Design the shaft of a small servo motor that drives a belt. The datum is the motor's mounting face, positive into the motor.

- Pulley: 11 mm bore, stops at −12 and extends outwards; 4 × 4 × 16 key centred at −22. The belt pulls 100 N across at −33.
- Shaft seal: for 12 mm, from −1.5 to 5.5.
- Front bearing: 12 × 28 × 8, from 8 to 16. It fixes the shaft both ways and is fitted from the pulley's end.
- Rotor: 16 mm bore, 51 mm long, from 33 to 84, bonded on from the rear.
- Rear bearing: 10 × 26 × 8, from 108 to 116.
- Encoder: 8 mm bore from 126 to 134, drawn up by an M3 screw reaching 8 mm into the shaft's end.
- Torque 0.85 N m, reversing, at 3,000 rpm.
- 500 a year.

Everything slides on from one end or the other, so the diameters fall both ways from one collar. The collar is 19 mm across and 4 mm wide, and the rotor stops against it at 33 mm. The shaft is turned from C45, and the seats are ground. C45 as turned, at about 200 HB, is too soft for the seal's lip, which wants at least 45 HRC, so the track from −3 to 6 mm is induction-hardened to at least 50 HRC before it is ground.

Towards the pulley it steps from 16 to 12 and 11 mm. The 16 mm step locates the front bearing on one side, and a groove for a circlip locates it on the other. Towards the encoder it steps from 16 to 14, 10 and 8 mm. Both bearing seats are ground to k5 for a light press, at most 0.009 mm oversize at 12 mm and 0.007 mm at 10 mm; the program draws 0.01 mm. The rotor's seat is 0.04 mm under, for the bond.

From −12 to the circlip groove the shaft is ground to 11.97 mm, which the bearing slides over and the seal still takes. If the front seat's diameter, up to 0.009 mm oversize, ran on to −12, the bearing would be pressed over the seal's track and score it.

The circlip groove, 11.5 mm across, is the weakest place under the belt's pull: 100 N × 41 mm / 149 mm³ = 27.5 MPa, low for C45. The keyway is 2.5 mm deep. The M3 thread is 9.5 mm deep, so the encoder's screw does not bottom.

The part in FreeCAD (millimetres):

```python
"""Motor shaft."""

import FreeCAD as App
import Part
from FreeCAD import Vector

PLAY = 0.04  # off a turned or ground diameter that slides in its bore
LEAD_IN = 0.5
EDGE = 0.3
BACK_SPIGOT_L = 25
BUMPER_T = 3
BACK_SOCKET_L = BACK_SPIGOT_L + BUMPER_T
REAR_L = 32
THRUST_W = 8
THRUST_SEAT = REAR_L - BACK_SOCKET_L - 3
JOURNAL_THREAD_L = 12.5
JOURNAL_L = 2 * THRUST_W + JOURNAL_THREAD_L
RIM_T = 1.5
MOTOR_PULLEY = dict(bore=11, hub=14, key=4, key_l=16, in_shaft=2.5, in_hub=1.8)
TEETH_FROM = THRUST_SEAT - JOURNAL_L
FLANGE_L = 11
STATOR_AT = 22
FRONT_BEARING, FRONT_BEARING_AT = (12, 28, 8), 8  # 6001
REAR_BEARING, REAR_BEARING_AT = (10, 26, 8), 108  # 6000
FRONT_BEARING_END = FRONT_BEARING_AT + FRONT_BEARING[2]
STACK_AT = FLANGE_L + STATOR_AT
STACK_L = 51
ROTOR_BORE = 16
SHAFT_NOSE, SHAFT_SHOULDER = -35, TEETH_FROM + RIM_T + MOTOR_PULLEY["hub"]
SHAFT_COLLAR_D, SHAFT_COLLAR_L = 19, 4
ENCODER_STUB_D, ENCODER_STUB_AT, SHAFT_END, SHAFT_THREAD_L = 8, 124, 134, 9.5
PRESS = 0.01  # as drawn; the bearing seats are ground to k5, at most 0.009 over at 12 mm and 0.007 at 10 mm
# The front bearing slides over the seal's track, which ends within the circlip's groove; from -3 to 6 it is induction-hardened to at least 50 HRC, then ground
SEAL_TRACK_D, SEAL_TRACK_END = 11.97, FRONT_BEARING_AT - 0.5
SHAFT_OUT = [(MOTOR_PULLEY["bore"] - 0.02, SHAFT_NOSE, LEAD_IN), (MOTOR_PULLEY["bore"] - 0.02, SHAFT_SHOULDER), (SEAL_TRACK_D, SHAFT_SHOULDER, 0.2), (SEAL_TRACK_D, SEAL_TRACK_END),
             (FRONT_BEARING[0] + PRESS, SEAL_TRACK_END), (FRONT_BEARING[0] + PRESS, FRONT_BEARING_END),
             (ROTOR_BORE, FRONT_BEARING_END, EDGE), (ROTOR_BORE, STACK_AT - SHAFT_COLLAR_L), (SHAFT_COLLAR_D, STACK_AT - SHAFT_COLLAR_L, EDGE), (SHAFT_COLLAR_D, STACK_AT, EDGE),
             (ROTOR_BORE - PLAY, STACK_AT), (ROTOR_BORE - PLAY, STACK_AT + STACK_L + 1, LEAD_IN), (14, STACK_AT + STACK_L + 1), (14, REAR_BEARING_AT, EDGE),
             (REAR_BEARING[0] + PRESS, REAR_BEARING_AT), (REAR_BEARING[0] + PRESS, ENCODER_STUB_AT, LEAD_IN), (ENCODER_STUB_D - 0.02, ENCODER_STUB_AT), (ENCODER_STUB_D - 0.02, SHAFT_END, LEAD_IN)]
SHAFT_CLIP = (11.5, FRONT_BEARING_AT - 1.1, FRONT_BEARING_AT)
MOTOR_KEY_AT = SHAFT_SHOULDER - 10
METRIC = {2.5: (0.45, 2.9, 4.5, 2), 3: (0.5, 3.4, 5.5, 2.5), 4: (0.7, 4.5, 7, 3), 5: (0.8, 5.5, 8.5, 4), 6: (1, 6.6, 10, 5)}


def chamfered(outline):
    """A closed turned outline as (radius, 0, z), with its chamfers drawn out."""
    corners, points = [Vector(p[0] / 2, 0, p[1]) for p in outline], []
    for k, (p, here) in enumerate(zip(outline, corners)):
        ways = [corners[k - 1], corners[(k + 1) % len(corners)]]
        points += [here + (way - here).normalize() * p[2] for way in ways] if len(p) > 2 else [here]
    return points


def half_section(outside, inside=None):
    """The face that is revolved about Z: between an outside and an inside, or solid to the axis."""
    inside = inside or [(0, outside[0][1]), (0, outside[-1][1])]
    points = chamfered(outside + inside[::-1])
    return Part.Face(Part.makePolygon(points + points[:1]))


def turned(section):
    return section.revolve(Vector(0, 0, 0), Vector(0, 0, 1), 360)


def groove_section(groove, mouth):
    floor, z0, z1 = groove
    return half_section([(max(floor, mouth), z0), (max(floor, mouth), z1)], [(min(floor, mouth), z0), (min(floor, mouth), z1)])


def drill_depth(size, thread):
    return thread + 3 * METRIC[size][0]


def tapped_hole(size, thread, drilled=None):
    """A blind tapped hole from z = 0 down, with the tap drill's end."""
    core, drilled = size - METRIC[size][0], drilled or drill_depth(size, thread)
    return turned(half_section([(core, -drilled), (core, -thread), (size, -thread), (size, 0)], [(0, -drilled - 0.18 * core), (0, 0)]))


def keyway(size, at):
    x, r = size["bore"] / 2 - size["in_shaft"], size["key"] / 2
    z0, z1 = at - size["key_l"] / 2 + r, at + size["key_l"] / 2 - r
    slot = Part.Wire([
        Part.LineSegment(Vector(x, r, z0), Vector(x, r, z1)).toShape(),
        Part.Arc(Vector(x, r, z1), Vector(x, 0, z1 + r), Vector(x, -r, z1)).toShape(),
        Part.LineSegment(Vector(x, -r, z1), Vector(x, -r, z0)).toShape(),
        Part.Arc(Vector(x, -r, z0), Vector(x, 0, z0 - r), Vector(x, r, z0)).toShape(),
    ])
    return Part.Face(slot).extrude(Vector(size["key"], 0, 0))


shaft = turned(half_section(SHAFT_OUT))
shaft = shaft.cut(turned(groove_section(SHAFT_CLIP, SHAFT_COLLAR_D)))
shaft = shaft.cut(keyway(MOTOR_PULLEY, MOTOR_KEY_AT))
shaft = shaft.cut(tapped_hole(3, SHAFT_THREAD_L).translated(Vector(0, 0, SHAFT_END)))

result = shaft
Part.show(result)
```
